Design the running winding of a two-pole, 115 V, 60 Hz induction motor that drives a small submerged pump continuously. It carries about 1.4 A. The stator core is 28 mm long and has 24 slots between radii of 32.5 and 47.5 mm, with parallel teeth 3.8 mm wide. Slot liners 0.25 mm thick stand 2.5 mm out of each end. Inside each liner a half-round wedge of 0.35 mm film, equally long, closes the slot toward the bore; its arc is centred at a radius of 34.6 mm and its legs end at 35.6 mm. A second winding, a quarter turn away, takes half the slots, and its end turns lie between radii of 35.75 and 42.75 mm under a 0.25 mm insulating sleeve. Four M4 through bolts pass on a 113 mm circle, and there is 28 mm of room beyond each end of the core. Production is 4,000 motors a year.

Two poles and half of 24 slots give two opposite belts of six slots each. I wind them in enamelled copper and varnish them, so that the wires cannot chafe.

Each slot holds 80 wires of 0.75 mm. Their copper is 80 × 0.44 = 35 mm² in a slot of about 100 mm², which leaves room for liner, wedge and insertion. At 1.4 A the current density is 3.2 A/mm², modest for continuous duty.

The end turns must pass outside the other winding. They lie between radii of 43 and 52 mm, directly on the insulating sleeve. The bolts' inner edge is at 56.5 − 2 = 54.5 mm, so 2.5 mm stays free.

The wires leave the slots straight through the liners' cuffs and only then fan out. The end bundles start 4 mm beyond the core and are 20 mm long, so they end 24 mm out, within the 28 mm available.

The part in CadQuery (millimetres):

```python
"""Main winding."""

import math
import cadquery as cq

CORE_L = 28
SLOTS = 24
TOOTH_W = 3.8
SLOT_IN = 32.5
SLOT_OUT = 47.5
SLOT_CORNER = 2
LINER_T, LINER_CUFF = 0.25, 2.5
WEDGE_T, WEDGE_CENTRE, WEDGE_TIPS = 0.35, 34.6, SLOT_IN + 3.1
MAIN_TURNS_R = (43, 52)
TURNS_GAP = 4
TURNS_L = 20


def slot_half_width(r, inset):
    half = math.pi / SLOTS
    return r * math.tan(half) - (TOOTH_W / 2 + inset) / math.cos(half)


def slot(length, inset=0, start=SLOT_IN):
    """A stator slot between parallel teeth, on the x axis."""
    end = SLOT_OUT - inset
    near, far, corner = slot_half_width(start, inset), slot_half_width(end, inset), SLOT_CORNER - inset
    return (
        cq.Workplane("XY", origin=(0, 0, -length / 2))
        .polyline([(start, -near), (end, -far), (end, far), (start, near)])
        .close()
        .extrude(length)
        .edges("|Z")
        .edges(">X")
        .fillet(corner)
    )


def wedge_room(length, inset):
    half = math.pi / SLOTS
    small = WEDGE_CENTRE * math.sin(half) - TOOTH_W / 2 - LINER_T - inset
    tip = slot_half_width(WEDGE_TIPS, LINER_T + inset)
    x, y = WEDGE_CENTRE - small * math.sin(half), small * math.cos(half)
    return (
        cq.Workplane("XY", origin=(0, 0, -length / 2))
        .moveTo(WEDGE_TIPS, tip)
        .lineTo(x, y)
        .threePointArc((WEDGE_CENTRE - small, 0), (x, -y))
        .lineTo(WEDGE_TIPS, -tip)
        .close()
        .extrude(length)
    )


first_slot = 0
radii = MAIN_TURNS_R

(inner, outer), reach, cuff, pitch = radii, CORE_L / 2 + TURNS_GAP, CORE_L / 2 + LINER_CUFF, 360 / SLOTS
wires = slot(2 * cuff, LINER_T, WEDGE_TIPS).union(wedge_room(2 * cuff, WEDGE_T))
gap = (
    cq.Workplane("XZ")
    .polyline([(inner - 1, cuff - 1), (outer + 1, cuff - 1), (outer + 1, reach), (inner - 1, reach)])
    .close()
    .revolve(90, (0, 0, 0), (0, 1, 0))
)
turns = (
    cq.Workplane("XY", origin=(0, 0, cuff))
    .circle(outer)
    .circle(inner)
    .extrude(reach + TURNS_L - cuff)
    .faces(">Z")
    .edges()
    .fillet(2)
)
starts = (first_slot * pitch, first_slot * pitch + 180)
for start in starts:
    turns = turns.cut(gap.rotate((0, 0, 0), (0, 0, 1), start - pitch / 2 + 90), clean=False)

coils = turns
for start in starts:
    for k in range(SLOTS // 4):
        coils = coils.union(wires.rotate((0, 0, 0), (0, 0, 1), start + k * pitch), clean=False)

result = coils.union(turns.mirror("XY"), clean=False)
```
